When a paralysed leg swings forward, its toes must not drag. In a gait trainer, two sprung straps lift the forefoot. They hang from a bar that reaches across in front of the shin from a bracket at the leg's outer side.

Datum: the middle between the bracket's two screws.
- The bracket's upright face is 22 mm wide. Its M5 threads lie 7 mm above and 7 mm below the datum.
- The straps are 20 mm wide and are looped over the bar, 78 and 162 mm from the datum. The therapist shifts them by a few millimetres to suit the foot.
- Together they pull down with up to 60 N, three times the weight of a heavy patient's foot.
- The same part must fit the left and the right leg.
- Hands and webbing rub on it; it is wiped clean. 120 a year.

The load points straight down, so a flat bar on edge suits it: 28 mm high and 6.35 mm thick. It is laser-cut from 6061 plate and needs no bending.

It reaches 182 mm from the datum, so the outer strap, whose edge lies at 172, can still shift by 10 mm. An 8 mm slot runs along its middle. At the screw holes, 30 N × (78 + 162) mm = 7.2 N·m on 573 mm³ gives 13 MPa. The weakest section is at the slot's inner end, 24 mm from the datum, because the straps hang on the 10 mm strip above the slot. Even if that strip carried both of them alone, 30 N × (54 + 138) mm = 5.8 N·m on 106 mm³ would give 54 MPa, under a quarter of the 240 MPa at which 6061-T6 yields. The bar is therefore sized for stiffness and handling, not for strength.

Two 5.5 mm holes take the M5 screws, one above the other, so the bar can't turn. Everything is symmetrical about the bar's long middle line, and turned over it fits the other leg. The ends have 3 mm corners. It is tumbled, so that its edges don't chafe the webbing, and then anodised.

CAD program (build123d, mm):

```python
"""Lifter bar, drawn lying flat about the middle between its screws: x runs along the bar to its free end, and y points up when it is fitted."""

from math import acos, atan2, cos, degrees, hypot, radians, sin, tan
from build123d import *

T6 = 6.35
CLEAR = {3: 3.4, 4: 4.5, 5: 5.5, 6: 6.6, 8: 9, 10: 11, 12: 13.5, 16: 17.5}  # ISO 273 medium
LIFTER_BAR = (-14, 182, 28)
LIFTER_BAR_SCREWS = [(0, -7), (0, 7)]
CUT = Mode.SUBTRACT


def polar(r, angle, about=(0, 0)):
    return about[0] + r * cos(radians(angle)), about[1] + r * sin(radians(angle))


def outline(corners):
    """A face through corners (a, b) or (a, b, radius)."""
    points, ends, edges = [Vector(c[0], c[1]) for c in corners], [], []
    for k, here in enumerate(points):
        r = corners[k][2] if len(corners[k]) > 2 else 0
        back, on = (points[k - 1] - here).normalized(), (points[(k + 1) % len(points)] - here).normalized()
        half = radians(back.get_angle(on)) / 2
        ends.append((here + back * (r / tan(half)), here + on * (r / tan(half))))
        if r:
            edges.append(Edge.make_three_point_arc(ends[k][0], here + (back + on).normalized() * (r / sin(half) - r), ends[k][1]))
    edges += [Edge.make_line(ends[k - 1][1], ends[k][0]) for k in range(len(ends)) if (ends[k - 1][1] - ends[k][0]).length > 1e-5]
    return Face(Wire.combine(edges, 1e-4)[0])


def rect(a0, a1, b0, b1, r=0):
    return outline([(a0, b0, r), (a1, b0, r), (a1, b1, r), (a0, b1, r)])


def disc(d, at=(0, 0)):
    return Face(Wire.make_circle(d / 2, Plane((*at, 0))))


def hull(a, ra, b, rb):
    """Two circles and the tangents between them."""
    way, spread = degrees(atan2(b[1] - a[1], b[0] - a[0])), degrees(acos((ra - rb) / hypot(b[0] - a[0], b[1] - a[1])))
    a1, a2, b1, b2 = (polar(r, way + s * spread, c) for c, r in ((a, ra), (b, rb)) for s in (1, -1))
    return Face(Wire([Edge.make_three_point_arc(a1, polar(-ra, way, a), a2), Edge.make_line(a2, b2), Edge.make_three_point_arc(b2, polar(rb, way, b), b1), Edge.make_line(b1, a1)]))


def slab(sketch, axis, a, b, mode=Mode.ADD, place=Location()):
    """Extrudes a sketch, or several, from a to b along an axis. It is drawn in (y, z) for "X", (x, z) for "Y", (x, y) for "Z"."""
    low, high = sorted((a, b))
    plane = Plane(place * {"X": Plane.YZ.offset(low), "Y": Plane.XZ.offset(-high), "Z": Plane.XY.offset(low)}[axis].location)
    extrude([plane * face for face in (sketch if isinstance(sketch, list) else [sketch])], high - low, dir=plane.z_dir, mode=mode)


def holes(d, places, axis, a, b, place=Location()):
    slab([disc(d, at) for at in places], axis, a, b, CUT, place)


start, end, h = LIFTER_BAR
with BuildPart() as bar:
    slab(rect(start, end, -h / 2, h / 2, 3), "Z", -T6 / 2, T6 / 2)
    slab(hull((28, 0), 4, (end - 12, 0), 4), "Z", -T6, T6, CUT)
    holes(CLEAR[5], LIFTER_BAR_SCREWS, "Z", -T6, T6)

result = bar.part
```
